Three of these catch the ratchet in a bicycle's rear hub and drive the wheel; 9,000 a year.

Datum: the pivot, 13.6 mm from the wheel's axis. The piece pivots in a round socket of 4.8 mm, in a pocket 8 mm wide along the axis. The ratchet ring round it has 24 teeth, from 17.8 mm radius at the tips to 19.6 at the roots. Their steep faces lie on an arc of 11 mm radius about the pivot. A coil spring, 2.6 mm across, pushes outward 5.5 mm from the pivot; its foot is 5.8 mm inward of it and it should be 5 mm long when fitted. The piece must fold inward by 16° as each tooth passes.

In a hard start it is pressed end to end with 1,600 N. It runs in grease and clicks thousands of times in a race.

The piece is a short strut, so I keep the force in line: a round heel of 4.6 mm at one end, the tip at the other. The socket takes the push and no pin is needed.

The tip is an arc of 11 mm radius about the heel's centre. It matches the steep faces of the teeth, so the pawl swings out of mesh without wedging. The belly is flat, 0.8 mm inward of the pivot, which gives the spring its 5 mm.

The width is 7.5 mm, leaving 0.5 mm in the pocket. The neck behind the heel is the thinnest place, about 2.6 mm: 1,600 / (2.6 × 7.5) = 82 MPa.

The profile is the same through the whole width and has no holes, so it can be pressed from steel powder in one stroke and sintered. At 9,000 a year the die costs less than milling each one. Hardening to 52 HRC protects tip and heel from wear.

The part in OpenSCAD (millimetres):

```openscad
// Pawl.

$fn = 96;

RATCHET_ROOT_R = 19.6;
PAWL_AT = 13.6;
PAWL_HEEL_D = 4.6;
PAWL_WIDTH = 7.5;
PAWL_LENGTH = 11;
PAWL_BELLY = -0.8;

function polar(r, angle) = [r * cos(angle), r * sin(angle)];

// The angle from the pawl's heel at which its tip crosses the radius r.
function pawl_reach(r) =
    acos((pow(PAWL_AT, 2) + pow(r, 2) - pow(PAWL_LENGTH, 2)) / (2 * PAWL_AT * r));

tip = polar(RATCHET_ROOT_R, -pawl_reach(RATCHET_ROOT_R)) - [PAWL_AT, 0];

module arm() {
    intersection() {
        polygon([
            [PAWL_BELLY, 0],
            [PAWL_BELLY, 1.2 * tip.y],
            [1.2 * tip.x - 0.45, 1.2 * tip.y],
            [1.5, 0],
        ]);
        circle(r = PAWL_LENGTH, $fn = 192);
    }
}

module pawl() {
    linear_extrude(height = PAWL_WIDTH) {
        circle(d = PAWL_HEEL_D);
        arm();
    }
}

pawl();
```
